The innermost rotating tube of a hollow robot wrist takes the tool's twist from a ring gear at its rear to a bevel gear at its front. Paint hoses run through it.

Distances are rearward from the point where the two bevel axes cross:
- Mating bevel gear: 29 teeth, module 3, with its axis bent away by 50°; ratio 1:1.
- Hose way: 70 mm clear.
- A fixed liner, 77 mm outside, enters from the front up to 33 mm, with a seal ring at 29 mm that rubs on this part.
- Needle cage 90 x 97 x 20 from 34 to 54; bearing 90 x 101 x 5 from 131 to 136, with a 0.46 mm shim in front.
- Surrounding sleeve: bore 95 mm in front of the cage, 98 mm behind it.
- Ring gear: slips over a 90 mm spigot to 139 mm; six M4 screws and a 4 mm dowel on an 80 mm circle.
- 19.6 N m working, 150 N m at most. 300 a year.

Bearings, hose way and gear all share one axis, so the sleeve is a single piece turned from 42CrMo4 tube, with the bevel teeth milled into its front end. A 1:1 pair at 50° needs a 65° pitch cone on each gear.

The bore is 70 mm throughout, and widens in front to a ground seat of 77.4 mm for the liner. Its mouth opens at a slant to 79 mm, to lead the seal ring in. If the slant ended at 20.8 mm, the tooth gaps would cut into the seat as far as 21.7 mm, and their edges could cut the squeezed ring. So the 79 mm mouth runs back to 22.2 mm, past the gaps, and the slant ends at 24.6 mm, in front of the ring's place at 29 mm. This seat cuts the teeth back to a width of 3.8 mm at their tips. Counting that width alone, their root stress at 19.6 N m is about 100 MPa; at 150 N m it is about 750 MPa, which is left to a test.

Teeth and needle raceway are induction-hardened, and raceway and seats ground. A 93.5 mm shoulder carries the shim, which is lapped to set the bevel's play. The rear end stops at 138.8 mm, 0.2 mm short of the ring gear's floor, so that the screws clamp the bearing.

CAD program (build123d, mm):

```python
"""Twist sleeve."""

import math
from build123d import *

def polar(r, angle):
    return r * math.cos(math.radians(angle)), r * math.sin(math.radians(angle))


def circle_of(d, count, first=0.0):
    return [polar(d / 2, first + 360 * k / count) for k in range(count)]


CENTRE = ((0, 0),)
DOWEL_FIT = 0.02  # a dowel's hole is reamed so much under where it is pressed in, and over where it slips in
WRIST_ANGLE = 50
BEVEL_MODULE = 3
BEVEL_CONE = 90 - WRIST_ANGLE / 2
T_TEETH = 29
BORE = 70
BEVEL_BACKLASH = 0.06
SHIM = 0.46  # behind each bevel gear; it is lapped to the thickness that gives the mesh its backlash
NIP = 0.2  # stays open under each cap, ring or gear that clamps a bearing's ring
SEAL_PLAY = 0.4
LINER_D = 77
LINER_END = 33
LINER_LEAD = (0.8, 2.4)  # the mouth of each seat is 0.8 wider a side over 2.4, which is 18 degrees, and leads the X-ring in (ISO 3601-2)
LINER_MOUTH = 22.2  # the mouth keeps its full width back to here, past the tooth gaps, whose edges would cut the X-ring
CAGE, CAGE_Z = (90, 97, 20), 34  # K 90 x 97 x 20, between the two sleeves behind their teeth
T_BEARING = (90, 101, 5)
RING_Z = {"R": 120, "B": 134, "T": 151}
T_SCREWS = circle_of(80, 6, 30)
T_PIN = [(40, 0)]
ON_BASE = (Align.CENTER, Align.CENTER, Align.MIN)


def rods(d, z0, z1, at=CENTRE, on=Plane.XY, mode=Mode.ADD):
    with Locations(on.offset(z0)), Locations(*at):
        Cylinder(d / 2, z1 - z0, align=ON_BASE, mode=mode)


def bores(d, z0, z1, at=CENTRE, on=Plane.XY):
    rods(d, z0, z1, at, on, Mode.SUBTRACT)


def chamfered(profile):
    """A turned section, (diameter, z) or (diameter, z, chamfer) at each corner, as (radius, z) points."""
    corners, points = [Vector(p[0] / 2, p[1]) for p in profile], []
    for k, (p, here) in enumerate(zip(profile, corners)):
        points += [here + (corners[n % len(corners)] - here).normalized() * p[2] for n in (k - 1, k + 1)] if len(p) > 2 else [here]
    return [(p.X, p.Y) for p in points]


def turned(profile, on=Plane.XY, mode=Mode.ADD):
    section = Face(Wire.make_polygon([on.from_local_coords((r, 0, z)) for r, z in chamfered(profile)]))
    revolve(section, Axis(on.origin, on.z_dir), mode=mode)


def frame(on, x=0.0, y=0.0, z=0.0, turn=0.0, flip=False):
    place = on.location if isinstance(on, Plane) else on
    return Plane(place * Pos(x, y, z) * Rot(0, 0, turn) * Rot(180 * flip, 0, 0))


def half_tooth(module, count, radius, backlash):
    """Half the angle that a 20 degree involute tooth takes at that radius."""
    pitch, pressure = module * count / 2, math.radians(20)
    here = math.acos(min(pitch * math.cos(pressure) / radius, 1))
    return math.degrees((math.pi * module / 2 - backlash) / 2 / pitch + math.tan(pressure) - pressure - math.tan(here) + here)


def bevel_point(count, height):
    """Radius and z at the heel of a bevel tooth, that far above its pitch cone."""
    r, (c, s) = BEVEL_MODULE * count / 2, polar(1, BEVEL_CONE)
    return r + height * c, r * c / s - height * s


def bevel_blank(count, bore, toe=0.88):
    """The toothed end of a turned section, from the bore to the tip circle."""
    r, z = bevel_point(count, BEVEL_MODULE)
    return [(bore, toe * z), (2 * toe * r, toe * z), (2 * r, z)]


def bevel_gap(count, steps=5):
    """Points on one flank of the gap on +X at the heel, from the root up. All its lines meet in the apex."""
    virtual = count / math.cos(math.radians(BEVEL_CONE))
    points = []
    for height in (BEVEL_MODULE * (2.5 * k / steps - 1.2) for k in range(steps + 1)):
        back = BEVEL_MODULE * virtual / 2 + height
        r, z = bevel_point(count, height)
        points.append((r, back * math.radians(180 / virtual - half_tooth(BEVEL_MODULE, virtual, back, BEVEL_BACKLASH)), z))
    return points


def bevel_teeth(count, on=Plane.XY, tooth_on_x=False):
    def outline(size):
        flanks = [[size * Vector(x, side * y, z) for x, y, z in bevel_gap(count)] for side in (1, -1)]
        return Wire([*map(Edge.make_spline, flanks), *(Edge.make_line(flanks[0][k], flanks[1][k]) for k in (0, -1))])
    gap = Solid.make_loft([outline(0.72), outline(1.1)], ruled=True)
    add([frame(on, turn=360 * (k + tooth_on_x / 2) / count) * gap for k in range(count)], mode=Mode.SUBTRACT)


T_TIP = bevel_blank(T_TEETH, 0)[-1][0]
T_SHOULDER = (93.5, 98)
SLEEVE_BEARING_Z = (RING_Z["B"] + 2 - T_BEARING[2], RING_Z["B"] + 2)
T_END = SLEEVE_BEARING_Z[1] + 3 - NIP
LINER_SEAT = LINER_D + SEAL_PLAY
CAGE_ROOM = (CAGE_Z - 0.2, CAGE_Z + CAGE[2] + 0.2)
T_BLANK = [(BORE, LINER_END + 0.5, 0.5), (LINER_SEAT, LINER_END + 0.5), (LINER_SEAT, LINER_MOUTH + LINER_LEAD[1]), (LINER_SEAT + 2 * LINER_LEAD[0], LINER_MOUTH), (LINER_SEAT + 2 * LINER_LEAD[0], 18.4), *bevel_blank(T_TEETH, 0, 0.92)[1:]]
T_SLEEVE = [*T_BLANK, (T_TIP, CAGE_ROOM[0] - 1), (CAGE[0], CAGE_ROOM[0]), (CAGE[0], CAGE_ROOM[1]), (T_SHOULDER[0], CAGE_ROOM[1], 0.5), (T_SHOULDER[0], SLEEVE_BEARING_Z[0] - SHIM), (90, SLEEVE_BEARING_Z[0] - SHIM),
            (90, T_END, 0.5), (BORE, T_END, 0.5)]

with BuildPart() as sleeve:
    turned(T_SLEEVE)
    bevel_teeth(T_TEETH)
    bores(4, T_END - 8, T_END, T_SCREWS)
    bores(4 - DOWEL_FIT, T_END - 8, T_END, T_PIN)

result = sleeve.part
```
